Two doors hang at the right edge of a cabinet's front. The part wanted is the jamb that bears their hinges.

- Datums: front skin, floor, outer face of the right side panel.
- The jamb's hinge face is 20 mm inside the panel's outer face. Behind it stands a steel corner post, its front 40 mm behind the skin and its side 1.5 mm inside the panel's outer face.
- Hinge centres are 171, 688, 856 and 1,456 mm high. Each leaf is 1.4 mm thick, reaches 37 mm behind the skin, and has two holes for M4 button screws, 50 mm apart and 31 mm behind the skin.
- The doors are 24 mm deep and close 3 mm from the jamb.
- Someone may lean on the upper door's keyboard with 200 N, 453 mm from the hinge line.
- Skirt line 55 mm, fascia from 1,572 mm.
- Outer face visible.
- Yearly: 60.

Leaning on the keyboard tries to pull the upper hinge off the jamb: 200 × 453 / 600 mm between the hinges = 151 N, besides the door's own weight. The hinge pin lies ahead of the leaf's two M4 screws, so the leaf pries on them with several times that. A tube with a 2 mm wall would give their threads under three turns, so the stile is solid flat bar.

Its section of 20 × 40 mm follows from the hinge face, the skin and the post. The 40 mm depth backs the whole 37 mm leaf, and the stile overlaps the post by 18.5 mm of its width.

Eight M4 holes lie 31 mm behind the front. There the screw heads are clear of the 24 mm deep doors, which they would otherwise touch in the 3 mm gap. The holes are 8.7 mm deep, so the visible outer face stays whole.

S235 bar is sawn to 1,514 mm, welded to the steel post, tapped, and powder coated with the frame.

The model, in FreeCAD:

```python
"""Hinge stile. z = 0 is its foot, 55 above the floor; x = y = 0 is the middle of its section.
The hinge face looks toward -x, the front toward -y."""

import FreeCAD as App
import Part
from FreeCAD import Vector

X = Vector(1, 0, 0)
PITCH = {4: 0.7}
RIGHT, SKIRT, SEAM = 1085, 55, 1570
SKIN, WALL_T = 30, 10  # together, from the front skin to the post
HINGE_X = 1065
DOOR_SPLIT = 781
HINGE_LEAF = 1.4
HINGE_SCREW_M, HINGE_SCREW_L = 4, 8
HINGE_SCREW_Y, HINGE_SCREW_Z = 31, (-25, 25)  # from the front skin, and from the middle of the hinge
UPPER_DOOR = (DOOR_SPLIT + 1, (74, 674))  # lower edge, hinges above it
LOWER_DOOR = (SKIRT, (116, 633))

w, h, length = RIGHT - HINGE_X, SKIN + WALL_T, SEAM - 1 - SKIRT

member = Part.makeBox(w, h, length, Vector(-w / 2, -h / 2, 0))

# Tapped holes for the hinge screws: blind
depth = HINGE_SCREW_L - HINGE_LEAF + 3 * PITCH[HINGE_SCREW_M]
holes = []
for door_z, hinges in (UPPER_DOOR, LOWER_DOOR):
    for hinge in hinges:
        for dz in HINGE_SCREW_Z:
            p = Vector(-w / 2, HINGE_SCREW_Y - h / 2, door_z - SKIRT + hinge + dz)
            holes.append(Part.makeCylinder(HINGE_SCREW_M / 2, depth, p, X))

result = member.cut(holes)
Part.show(result)
```
